We need the roof of a small quadcopter's equipment bay. A 230 g battery is strapped on it, and an action camera of 160 g stands on its nose.

From the craft's centre, with y to the tail: six posts below take M2 screws at (±13.5, ±82.7) and (±28.7, 0). The camera's mount has M2 screws at (0, -67) and (±7, -42.5); their nuts have 3.2 mm shanks and go in from below. The battery strap is 15 mm wide and passes down on both sides of the middle, beyond x = ±13. Two 3.5 mm battery leads rise at (±2.9, 84.5).

Guard walls circle the motors at (±59, ±47.25) with a radius of 47.7 mm, and the plate lies between them. About y = 0 the guards have straight walls at x = ±31.7. In a hard landing the battery presses with 23 N and the camera with 16 N, at y = -55. Antennas are near, so it mustn't screen radio. Yearly need: 5,000.

The plate is flat, light and close to antennas, so I rout it from 2 mm phenolic laminate, which doesn't conduct.

Its sides are scalloped at 47.9 mm round the motors, 0.2 mm clear of the guard walls. That leaves a neck 22.2 mm wide at each pair of motors. The camera loads the front neck, so that one has no window, only the mount's holes. The camera's 16 N, between posts at y = -82.7 and 0, gives about 180 N mm at the window behind the mount, and the battery adds about 90. The net section there is 9.7 x 2 mm, and the stress about 42 MPa, against a strength near 100.

Two large windows start at x = ±13 and are 23 mm long at their inner edge, enough for a 15 mm strap. The tail edge steps forward to y = 77 in the middle and leaves the battery leads free. The other windows save weight.

The part in CadQuery (millimetres):

```python
"""Top plate."""

import cadquery as cq

MOTOR_X, MOTOR_Y = 59, 47.25
TOP_T = 2
END_POST, MID_POST = (13.5, 82.7), (28.7, 0)
M2_CLEAR = 2.2
SCALLOP_R, WAIST_X = 47.9, 31.5
CORNER_R = 0.8  # corners of the windows; those of the outline have twice this radius
TOP_END = [(5.5, 77), (9.5, 86), (15.7, 86), (21, 76)]
DIAMOND = [(0, 64.5), (9, 59.2), (0, 53.8)]
CHEVRON_SMALL = [(0, 49), (6.8, 53), (6.8, 42.5), (0, 38.5)]
CHEVRON_LARGE = [(0, 33.7), (7.2, 37.8), (9.2, 29.8), (0, 22.8)]
TOP_CORNER = [(2, 69.3), (10, 64.6), (13, 70.5), (11, 77.4), (8, 72.8), (2, 72.8)]
STRAP_WINDOW = [(13, 11.5), (18, 14.6), (25.4, 7.6), (25.4, -7.6), (18, -14.6), (13, -11.5)]
MOUNT_SCREWS = [(0, -67), (7, -42.5), (-7, -42.5)]
PRESS_NUT_D = 3.2
POSTS = [(sx * END_POST[0], sy * END_POST[1]) for sy in (-1, 1) for sx in (1, -1)] + [(sx * MID_POST[0], 0) for sx in (1, -1)]


def whole(half):
    """The full outline from its right-hand half."""
    return half + [(-x, y) for x, y in reversed(half) if x]


def pair(points):
    return [points, [(-x, y) for x, y in reversed(points)]]


def forward(points):
    """The same outline at the other end of the craft."""
    return [(x, -y) for x, y in reversed(points)]


def rounded(points, radius):
    """A polygon of the plate's thickness with its corners rounded."""
    return cq.Workplane("XY").polyline(points).close().extrude(TOP_T).edges("|Z").fillet(radius)


def spine(end):
    """The plate's outline: scalloped round the four rings, with the given nose and tail."""
    outline = whole(end + [(WAIST_X, MOTOR_Y), (WAIST_X, -MOTOR_Y)] + forward(end))
    scallops = cq.Workplane("XY").rarray(2 * MOTOR_X, 2 * MOTOR_Y, 2, 2).circle(SCALLOP_R).extrude(TOP_T)
    return cq.Workplane("XY").polyline(outline).close().extrude(TOP_T).cut(scallops)


windows = [*map(whole, (DIAMOND, CHEVRON_SMALL, CHEVRON_LARGE, forward(CHEVRON_LARGE))), *pair(TOP_CORNER), *pair(forward(TOP_CORNER)), *pair(STRAP_WINDOW)]

plate = spine(TOP_END).edges("|Z").fillet(2 * CORNER_R)
for window in windows:
    plate = plate.cut(rounded(window, CORNER_R))

result = (
    plate.faces(">Z").workplane(origin=(0, 0, 0))
    .pushPoints(POSTS).hole(M2_CLEAR)
    .faces(">Z").workplane(origin=(0, 0, 0))
    .pushPoints(MOUNT_SCREWS).hole(PRESS_NUT_D)
)
```
